Two 6004 bearings (20 × 42 × 12 mm) sit on a fixed upright stainless post of 20 mm. They carry a boss that swings a few degrees to and fro. Something has to keep their inner rings apart.

From the top face of the lower bearing, the upper bearing starts at 11 mm. The outer rings bear on a lip in the boss that is also 11 mm wide and has a 37 mm bore; nothing on the post may touch it. The inner rings are 27 mm across at their faces. An M8 screw in the post's top clamps the whole stack, with up to 15 kN. The space is closed and greased. Four a year.

The part passes the screw's clamping force from one inner ring to the other, and its length sets how the bearings run. It must match the boss's 11 mm lip, or the clamp would load the balls sideways. So it is a plain tube, 11 mm long, turned with both ends square. Turning both parts to 11 mm would not secure the match: at ±0.1 mm on each, tube and lip could differ by 0.2 mm. So 11 mm is the nominal length. The lip of each boss is measured first, and only then is its tube faced to length, to the lip's width within 0.02 mm. A tube cut to 11 mm beforehand could be too short for its lip. Tube and boss then stay together as a pair.

The bore is 20.2 mm, which slides over the 20 mm post without locating on it. The outside is 26 mm, just inside the inner rings' 27 mm faces, so it bears on almost the whole ring. It stays 5.5 mm clear of the lip.

The section is π/4 × (26² - 20.2²) = 210 mm², so 15 kN gives 71 MPa. Aluminium would carry that too. Stainless 303 turns easily and needs no coating, whose thickness would count in the length.

The part in FreeCAD (millimetres):

```python
"""Pivot spacer."""

import FreeCAD as App
import Part
from FreeCAD import Vector

POST_R = 10
POST_W = 12
POST_Z = (1, 24)

inner, outer, length = POST_R + 0.1, POST_R + 3, POST_Z[1] - POST_Z[0] - POST_W  # inner and outer radius, length


def sleeve(inner, outer, z0, z1):
    base = Vector(0, 0, z0)
    return Part.makeCylinder(outer, z1 - z0, base).cut(Part.makeCylinder(inner, z1 - z0, base))


result = sleeve(inner, outer, 0, length)  # nominal length: each is faced to the measured lip of its own boss, within 0.02
Part.show(result)
```
